- Joins a drone's motor to its arm and houses the speed controller. 1,200 a year.
- Datum: rotor axis at arm-axis height; x outward, z up.
- Arm: 28 mm tube with a 1.2 mm wall along x, ending at x = -76. Three leads leave it through a silicone plug, 14.8 mm across and 5 long, which seals their way into the room.
- Motor foot: face at z = 5, 28 mm spigot 1.5 long, four M4 at radius 22 on the diagonals. Phase leads pass at radius 44.5, at 0° and ±14°, in rubber grommets for 4 mm holes in a 1 mm panel.
- Controller: 84 mm disc, upper face at z = -10.7, four M3 at radius 36 on the diagonals.
- Cover: 102 mm disc, upper face at z = -14.3, six M3 at radius 47 from 30°. Its 1 mm gasket works at 0.8.
- Lamp window: 14 × 10 mm, facing outward.
- Loads: 148 N thrust, 4.9 N·m about the rotor axis.
- Rain falls through the motor onto this part.

Thrust has to pass from the motor foot into a tube beside it, and a dry room must fit below. One milled 7075 piece does both without a joint.

The room is a 102 mm cup with a 2.5 mm wall and a 2 mm deck, open downward. Posts hang from the deck to the controller's upper face. Six cover stops stand 0.8 mm below the rim, so the screws can't crush the gasket further. The motor's pilot recess is blind, with 1.3 mm of floor, which keeps rain out of the room.

The neck surrounds 41 mm of tube with a 3 mm wall. A 3 mm slit underneath and two M3 screws close it. The 28 mm bore runs 2 mm past the tube's end and the slit 2.5 mm, and this gap lets the tube's water out. If the bore stopped at the tube's end, the water would stay in: the slit rises only to z = -13, and the tube's wall, which reaches up to z = -12.8, would cover it. An M2.5 screw on top sets the tube's angle and depth. A 14 mm bore, 5 mm below the axis, brings the leads into the room. Their plug is pressed in flush with its mouth at x = -74, where all 5 mm grip and the gap stays clear.

CAD program (CadQuery, mm):

```python
"""Motor base."""

import math
import cadquery as cq

M3_CLEAR = 3.4
M4_CLEAR = 4.5
PITCH = {2.5: 0.45, 3: 0.5, 4: 0.7}
BOARD_T = 1.6
PAD_GAP = 2
TUBE_D = 28
BASE_D, BASE_WALL, BASE_BOTTOM, BASE_TOP, DECK_T, BASE_TAP = 102, 2.5, -13.5, 5, 2, 7.5
NECK_D, NECK_END, NECK_ROOT, TUBE_END, NECK_SLOPE = 34, -117, -57, -76, -74
BORE_END = -74  # the tube drains through the gap between its end and the bore's
PINCH_XS, PINCH_Z, PINCH_R, PINCH_W, SLIT_W, LOCATOR_X = (-111.5, -95), -21.5, 5.5, 14, 3, -95
SLIT_END, LOCATOR_SEAT = -75, 16.7  # with its round end the slit reaches x = -73.5
LEAD_BORE, LEAD_BORE_Z = 14, -5
COVER_SCREWS = 6
COVER_SCREW_R = 47
COVER_LUG_R = 4.2
GASKET_GAP = 0.8
COVER_STOP_D = 5
LAMP_W = 14
LAMP_H = 10
ESC_HOLE_R = 36
ESC_POST_D = 6
MOTOR_SCREW_R, PILOT_D, PHASE_R, PHASE_ANGLES = 22, 28, 44.5, (-14, 0, 14)
PILOT_DEPTH, CUP_D, CUP_Z, PHASE_HOLE, PHASE_PANEL_T, PHASE_CLEAR = 1.7, 32, 2, 4, 1, 7
COVER_TOP = BASE_BOTTOM - GASKET_GAP
ESC_Z = COVER_TOP + PAD_GAP


def polar(r, angle):
    return r * math.cos(math.radians(angle)), r * math.sin(math.radians(angle))


def ring_of(r, count, start=0):
    return [polar(r, start + 360 * i / count) for i in range(count)]


def rounds(d, z0, z1, spots=((0, 0),), plane="XY"):
    """Cylinders square to a plane, for bosses or holes."""
    return cq.Workplane(plane).workplane(offset=z0).pushPoints(spots).circle(d / 2).extrude(z1 - z0)


def tapped(d, mouth, depth, spots):
    """Blind threads, with three pitches of core hole beyond them."""
    end = mouth + depth
    return rounds(d, mouth, end, spots).union(rounds(d - PITCH[d], end, end + 3 * PITCH[d], spots))


COVER_HOLES = ring_of(COVER_SCREW_R, COVER_SCREWS, 30)
ESC_HOLES = ring_of(ESC_HOLE_R, 4, 45)
MOTOR_HOLES = ring_of(MOTOR_SCREW_R, 4, 45)
PHASE_HOLES = [polar(PHASE_R, a) for a in PHASE_ANGLES]


def base_room(wall):
    """The room inside the base, round the lugs of the cover screws."""
    return (
        cq.Sketch()
        .circle(BASE_D / 2 - wall)
        .parray(COVER_SCREW_R, 30, 360, COVER_SCREWS)
        .circle(COVER_LUG_R, mode="s")
        .reset()
        .clean()
        .vertices(-cq.selectors.BoxSelector((0, -1, -1), (BASE_D, 1, 1)))
        .fillet(3.2)
        .reset()
    )


r = NECK_D / 2

plan = (
    cq.Sketch()
    .circle(BASE_D / 2)
    .push([(NECK_ROOT / 2, 0)])
    .rect(-NECK_ROOT, NECK_D)
    .reset()
    .clean()
    .vertices(cq.selectors.BoxSelector((-BASE_D / 2, -r - 1, -1), (-40, r + 1, 1)))
    .fillet(6.2)
    .reset()
)
base = cq.Workplane("XY", origin=(0, 0, BASE_BOTTOM)).placeSketch(plan).extrude(BASE_TOP - BASE_BOTTOM)

end = (
    cq.Sketch()
    .circle(r)
    .push([(0, (PINCH_Z - PINCH_R) / 2)])
    .rect(PINCH_W, PINCH_R - PINCH_Z)
    .reset()
    .clean()
    .vertices(cq.selectors.BoxSelector((-r, -r, -1), (r, -1, 1)))
    .fillet(6.2)
    .reset()
)
side = cq.Workplane("XZ").moveTo(NECK_END, r + 1)
for x in PINCH_XS:
    side = (
        side.lineTo(x - PINCH_R, -r)
        .lineTo(x - PINCH_R, PINCH_Z)
        .threePointArc((x, PINCH_Z - PINCH_R), (x + PINCH_R, PINCH_Z))
        .lineTo(x + PINCH_R, -r)
    )
side = (
    side.lineTo(NECK_ROOT, -r)
    .lineTo(NECK_ROOT, BASE_TOP)
    .lineTo(NECK_SLOPE, r)
    .lineTo(NECK_SLOPE, r + 1)
    .close()
    .extrude(NECK_D, both=True)
    .edges("|Y")
    .edges(cq.selectors.BoxSelector((NECK_END + 1, -1, -r - 0.1), (NECK_ROOT - 1, 1, -r + 0.1)))
    .fillet(2.6)
)
neck = (
    cq.Workplane("YZ", origin=(NECK_END, 0, 0))
    .placeSketch(end)
    .extrude(NECK_ROOT - NECK_END)
    .intersect(side)
)
base = base.union(neck)

room = (
    cq.Workplane("XY", origin=(0, 0, BASE_BOTTOM))
    .placeSketch(base_room(BASE_WALL))
    .extrude(BASE_TOP - DECK_T - BASE_BOTTOM)
)
base = base.cut(room)
base = base.union(rounds(ESC_POST_D, ESC_Z + BOARD_T, BASE_TOP - DECK_T, ESC_HOLES))
base = base.cut(tapped(3, ESC_Z + BOARD_T, BASE_TAP, ESC_HOLES))
# the cover seats on these, and squeezes its gasket by a fifth
base = base.union(rounds(COVER_STOP_D, COVER_TOP, BASE_BOTTOM, COVER_HOLES))
base = base.cut(tapped(3, COVER_TOP, BASE_TAP, COVER_HOLES))
lamp = cq.Workplane("XY", origin=(BASE_D / 2 - 6, 0, BASE_BOTTOM)).box(
    BASE_D / 2 + 6, LAMP_W, LAMP_H, centered=(False, True, False)
)
base = base.cut(lamp)

# the pilot is blind: rain that falls through the motor stays out
base = base.union(rounds(CUP_D, CUP_Z, BASE_TOP))
base = base.cut(rounds(PILOT_D, BASE_TOP - PILOT_DEPTH, BASE_TOP))
for d, spots in ((M4_CLEAR, MOTOR_HOLES), (PHASE_HOLE, PHASE_HOLES)):
    base = base.cut(rounds(d, BASE_TOP - DECK_T, BASE_TOP, spots))
base = base.cut(rounds(PHASE_CLEAR, BASE_TOP - DECK_T, BASE_TOP - PHASE_PANEL_T, PHASE_HOLES))

base = base.cut(rounds(TUBE_D, NECK_END, BORE_END, plane="YZ"))
base = base.cut(
    cq.Workplane(
        obj=cq.Solid.makeCone(
            (TUBE_D + 1) / 2, TUBE_D / 2, 0.5, cq.Vector(NECK_END, 0, 0), cq.Vector(1, 0, 0)
        )
    )
)
base = base.cut(rounds(LEAD_BORE, TUBE_END, -BASE_D / 2 + 6, [(0, LEAD_BORE_Z)], "YZ"))

slit = (
    cq.Workplane("XY", origin=(NECK_END, 0, -TUBE_D / 2 + 1))
    .slot2D(2 * (SLIT_END - NECK_END) + SLIT_W, SLIT_W)
    .extrude(PINCH_Z)
)
base = base.cut(slit)
pinch = [(PINCH_Z, x) for x in PINCH_XS]
base = base.cut(rounds(M3_CLEAR, 0, PINCH_W, pinch, "ZX"))
base = base.cut(rounds(3, -PINCH_W, 0, pinch, "ZX"))
base = base.cut(rounds(5, LOCATOR_SEAT, r + 1, [(LOCATOR_X, 0)]))
base = base.cut(rounds(2.5, 0, r, [(LOCATOR_X, 0)]))

result = base
```
